A camera looks straight down on a picking area from under a horizontal plate. This piece joins the two and decides how square the camera hangs.

Reference: the lens axis is X 0, Y 0, and the camera's lens face is Z 0.
- The camera is a 29 mm cube-like body, 42 mm high. Its rear side, at X −14.5, has three M3 threads 5 mm deep: Y ±10 at Z 7, and Y 0 at Z 28.
- The plate's underside is at Z 58. It has M4 screws coming down at X −19.5, Y ±18.
- A 6 mm cover plate stands against the hanger's side at Y 30, with M4 screws at X −19.5, Z 14 and 36.

Camera and lens weigh 0.2 kg. The lens front is 840 mm above the parts, so a small tilt shifts the picture. One per station, 200 a year, indoors.

The load is only 2 N; squareness is the task. At 840 mm, a tilt of 0.1° moves the picture by 1.5 mm. So the hanger is a block of 6061, milled so that its top edge is square to both faces that the camera bears on: the one behind it and a shoulder at its side.

It is 60 mm wide, 58 mm high and 10 mm thick, or 13 mm at the shoulder. Both M4 threads in the top edge run along the middle of the 10 mm and have at least 3 mm of metal on each side. They are 11 mm deep.

The camera's threads are only 5 mm deep. The three M3 holes are therefore counterbored 4 mm from the rear: a 10 mm screw passes the remaining 6 mm and enters the camera by 4 mm.

The face behind the camera sets its tilt along X only. Sideways, along Y, the screws alone do not hold it square: the 3.4 mm holes leave each M3 screw 0.2 mm of play, 12.9 mm from the middle of the three, so on them alone the camera could turn by 0.9° either way and move the picture by 13 mm. The shoulder therefore stands 3 mm proud along Y −14.5, and the camera's side is pressed against it while the screws are tightened. The camera's edges have 1 mm chamfers, so 2 mm of its flat side bear, and the mill may leave a radius of up to 0.5 mm in the shoulder's inner corner. The shoulder is milled in one clamping with the top edge, square to it within 0.05 mm over the camera's 42 mm, which keeps its share in the picture's shift to 1 mm. A replacement camera is pressed against it in the same way.

The cover plate's two M4 threads, 10 mm deep in the side, end below the upper ones and do not meet them. The block is tumbled and left bare.

CAD program (build123d, mm):

```python
"""Camera hanger. X 0 is the middle of its thickness without the shoulder, which is X -19.5 from the lens axis; Y and Z count as in the brief."""

from build123d import *

def both(size):
    return (-size, size)


def grid(across, along):
    return [(a, b) for a in across for b in along]


CLEARANCE = {3: 3.4, 4: 4.5, 5: 5.5, 6: 6.6, 8: 9}
COUNTERBORE = {3: 6.5, 4: 7.5, 5: 10, 6: 11, 8: 14.5}
POST_TOP = 1134
CAMERA, CAMERA_Z = (29, 29, 42), 1076
HANGER_T, HANGER_W, HANGER_H = 10, 60, POST_TOP - CAMERA_Z
HANGER_SCREWS = grid([0], both(18))
CAMERA_SCREWS = [(-10, 7), (10, 7), (0, 28)]
HANGER_SHOULDER = 3  # past the 1 mm chamfer on the camera's edges
SIDE_PLATE_SCREWS = grid([0], (14, 36))
X, Y, Z = Vector(1, 0, 0), Vector(0, 1, 0), Vector(0, 0, 1)
HANGING = (Align.CENTER, Align.CENTER, Align.MAX)


def on_x(x, points, way=1):
    return [Location(Plane((x, y, z), Y, X * way)) for y, z in points]


def on_y(y, points, way=1):
    return [Location(Plane((x, y, z), X, Y * way)) for x, z in points]


def on_z(z, points, way=1):
    return [Location(Plane((x, y, z), X, Z * way)) for x, y in points]


def block(xs, ys, zs, mode=Mode.ADD):
    with Locations((sum(xs) / 2, sum(ys) / 2, sum(zs) / 2)):
        Box(abs(xs[1] - xs[0]), abs(ys[1] - ys[0]), abs(zs[1] - zs[0]), mode=mode)


def holes(places, d, depth):
    with Locations(*places):
        Cylinder(d / 2, depth, align=HANGING, mode=Mode.SUBTRACT)


def tapped(places, m, depth):
    holes(places, m, depth)


def cleared(places, m, depth):
    holes(places, CLEARANCE[m], depth)


def counterbored(places, m, depth, sink):
    cleared(places, m, depth)
    holes(places, COUNTERBORE[m], sink)


t = HANGER_T
with BuildPart() as hanger:
    block(both(t / 2), both(HANGER_W / 2), (0, HANGER_H))
    block((t / 2, t / 2 + HANGER_SHOULDER), (-HANGER_W / 2, -CAMERA[1] / 2), (0, HANGER_H))  # it squares the camera's side
    counterbored(on_x(-t / 2, CAMERA_SCREWS, -1), 3, t, 4)
    tapped(on_z(HANGER_H, HANGER_SCREWS), 4, 11)
    tapped(on_y(HANGER_W / 2, SIDE_PLATE_SCREWS), 4, 10)

result = hanger.part
```
